In a label dispenser, this upright shaft turns the roller that pulls the web. Heights count from the top of the machine's base plate. Two bearings, 15 x 32 x 9 mm, carry it: one from −9 to 0 mm, the other from 132 to 141 mm in a bridge fitted last.

The drive roller has an 18 mm bore, sits from 19 to 129 mm and is held by two set screws in line, 11 mm from its ends. A toothed pulley of 12 mm bore sits from −58 to −37 mm, with its set screw 4 mm from the lower end. The shaft starts and stops with every label, at up to 212 rpm and 4.5 Nm. The toothed belt pulls sideways with up to 250 N, centred at −43.5 mm. Forty shafts a year are needed.

Every part has to slide on from an end, so the diameters fall from the middle outward: 18 mm for the roller, 15 mm for the bearings and 12 mm for the pulley.

The shaft is turned from free-cutting steel, ground on its seats and blackened. The shoulder at 0 mm stands on the lower bearing and carries the weight. The upper shoulder stops at 131.7 mm, 0.3 mm short of its bearing, so the two bearings can't be forced against each other. The pulley stops against the step at −37 mm.

The belt pulls 39 mm below the lower bearing's centre: 250·39/331 = 29 MPa in the 15 mm section. Torque gives 4,500/339 = 13 MPa in the full 12 mm section, and about a third more at the flat. Both are low for a load that starts and stops.

Flats 1 mm deep take the set screws, so the torque doesn't rest on friction alone and burrs can't jam the bores. The roller's flat runs its whole length.

The part in CadQuery (millimetres):

```python
"""Drive shaft."""

import cadquery as cq

LEAD = 0.5  # lead-in chamfer of bores and shaft ends
END_FLOAT = 0.3  # axial play of a shaft between two seated bearings
BEARING = {6800: (10, 19, 5), 6000: (10, 26, 8), 6201: (12, 32, 10), 6002: (15, 32, 9), 2204: (20, 47, 18)}  # bore, outside, width; the 2204 is self-aligning
DECK_Z = 132
PULLEY_BORE = 12
PULLEY_FLAT = 5
PULLEY_L = 21
PULLEY_FACE = 11
LOWER_PULLEY_Z = -58
ROLLER_L = 110
ROLLER_Z = 19
ROLLER_BORE = 18
ROLLER_FLAT = 8


def disc(d, z0, z1):
    return cq.Workplane("XY", origin=(0, 0, z0)).circle(d / 2).extrude(z1 - z0)


def flat(r, z0, z1):
    """A flat on the +x side of a shaft, r from its axis."""
    return cq.Workplane("XY", origin=(r, 0, z0)).box(2 * r, 4 * r, z1 - z0, centered=(False, True, False))


journal, _, width = BEARING[6002]
shaft = (
    disc(ROLLER_BORE, 0, DECK_Z - END_FLOAT)
    .union(disc(journal, LOWER_PULLEY_Z + PULLEY_L, DECK_Z + width + 1).edges("%CIRCLE").chamfer(LEAD))
    .union(disc(PULLEY_BORE, LOWER_PULLEY_Z, 0).faces("<Z").edges().chamfer(LEAD))
    .cut(flat(PULLEY_FLAT, LOWER_PULLEY_Z, LOWER_PULLEY_Z + PULLEY_FACE))
    .cut(flat(ROLLER_FLAT, ROLLER_Z, ROLLER_Z + ROLLER_L))
)

result = shaft
```
